- Supports the free side of a sliding plate carriage on a polyethylene track.
- Datum: the track's surface at z 0, the foot's axis at x 0.
- Above: the carriage's flat underside at z 14.5, with a 0.5 shim (4 x 8) below it that is changed to level the carriage. An M4 screw comes down on the axis and reaches to z 5.3.
- Track: flat from x -8.5 to a wall at x 9.5. A lip covers it from x 6, with its underside at z 5; the foot must catch under this lip if the carriage is lifted.
- Load up to 12.5 N, at 100 mm/s over a 137 mm stroke, unlubricated, with splashes of buffer.
- One per instrument, 400 a year.

Acetal slides dry on polyethylene, takes up little water and turns cleanly, so the foot is a simple turned part.

A disc 17 across is both the sole and the catch. It reaches 2.5 mm under the lip and stays 1 mm off the track's wall. At 4.2 thick it has 0.8 mm of play below the lip, so it does not drag there. Above it the stem narrows to 10, which passes the lip's edge with 1 mm of room.

The height of 14.0 fills the gap less the shim. An M4 thread runs right through, so no nut is needed; the screw holds over 8.7 mm and ends 5.3 above the sole. The 0.4 chamfer lets the sole ride over dirt. It leaves about 193 mm² of contact: 12.5/193 = 0.06 MPa, which is very little for this pair.

The part in build123d (millimetres):

```python
"""Glide foot."""

from build123d import *

ON = (Align.CENTER, Align.CENTER, Align.MIN)
UNDER = (Align.CENTER, Align.CENTER, Align.MAX)
LEAD_IN = 0.4
FOOT_H = 15
BASE_T = 2
SHEET_T = 1.5
BASE_Z = FOOT_H + BASE_T
POST_H = 35
FLOOR_Z = BASE_Z + POST_H + SHEET_T
CARRIER_Z = 76
STRIP_T = 8
GLIDE_D, GLIDE_FLANGE_D, GLIDE_FLANGE_T, GLIDE_SHIM = 10, 17, 4.2, (4, 8, 0.5)  # the shim is picked to level the carriage
GLIDE_H = CARRIER_Z - GLIDE_SHIM[2] - FLOOR_Z - STRIP_T


def bore(d, depth, lead=0):
    """A round hole down from the face, with a lead-in if it takes a fit."""
    Cylinder(d / 2, depth, align=UNDER, mode=Mode.SUBTRACT)
    if lead:
        Cone(d / 2, d / 2 + lead, lead, align=UNDER, mode=Mode.SUBTRACT)


with BuildPart() as foot:
    Cylinder(GLIDE_FLANGE_D / 2, GLIDE_FLANGE_T, align=ON)
    Cylinder(GLIDE_D / 2, GLIDE_H, align=ON)
    chamfer(foot.edges().group_by(Axis.Z)[0], LEAD_IN)
    with Locations((0, 0, GLIDE_H)):
        bore(4, GLIDE_H)

result = foot.part
```
